A servo motor's magnets sit on a core built up from flat sheets. Each core is 130 mm long, in five packs of 26 mm, each pack turned 3° from the last. We need 650,000 sheets a year.

From the shaft axis:
- Shaft: 32.06 mm across, with a straight knurl standing 0.15 mm proud. Between them, the sheets must pass 69 Nm on to it.
- Magnets: eight round each pack, poles alternating, 20 mm wide and 4 mm thick. Their flat backs lie 27 mm from the axis and are glued. Their domed faces reach a radius of 31 mm, and a glass band goes round them.

The core carries the flux from each magnet to its neighbours. It turns with the magnets, so that flux hardly changes. The motor starts and stops all day, so every gram far from the axis counts. The magnets must be placed evenly without a jig.

Since the flux in the core is nearly steady, costly electrical steel would gain little. Plain DC01, 1 mm thick, does the job with 130 sheets instead of several hundred thin ones.

The outline is an octagon, 54 mm across its flats, one flat for each magnet. Nibs 1 mm high stand between the flats and leave 20.2 mm, so each magnet finds its place with 0.1 mm on either side. They stay 1.2 mm inside the band.

The bore is 32 mm, tight on the shaft, and the knurl bites into it. At peak each sheet passes on only 69 / 130 = 0.53 Nm.

Flux runs from pole to pole between the magnets' centres, so the iron under the middle of each magnet works least. A window there, 4.5 mm deep and 5 to 8 mm wide, lowers the inertia. The eight windows remove about a seventh of the sheet and leave 3 mm to the bore and 3.5 mm to the flat.

CAD program (CadQuery, mm):

```python
"""Rotor lamination."""

from math import cos, radians, sin

import cadquery as cq

POLES = 8
CORE_AF, CORE_BORE, NIB_H = 54, 32, 1
LIGHTENING = [(19, -2.5), (23.5, -4)]  # half a window under each pole, which lowers the inertia
MAGNET_W = 20
MAGNET_PLAY = 0.2
CORE_SHEET = 1


def turned(x, y, angle):
    a = radians(angle)
    return x * cos(a) - y * sin(a), x * sin(a) + y * cos(a)


def mirrored(side):
    return [*side, *[(x, -y) for x, y in side[::-1]]]


def core_corners():
    """The rotor sheet's outline: eight flats, with nibs between them that place the magnets."""
    flat, half = CORE_AF / 2, (MAGNET_W + MAGNET_PLAY) / 2
    return [turned(x, y, 360 / POLES * k) for k in range(POLES) for x, y in mirrored([(flat + NIB_H, -half), (flat, -half)])]


def core_windows():
    return [[turned(x, y, 360 / POLES * k) for x, y in mirrored(LIGHTENING)] for k in range(POLES)]


sketch = cq.Workplane("XY").circle(CORE_BORE / 2).polyline(core_corners()).close()
for corners in core_windows():
    sketch = sketch.polyline(corners).close()

result = sketch.extrude(CORE_SHEET)
```
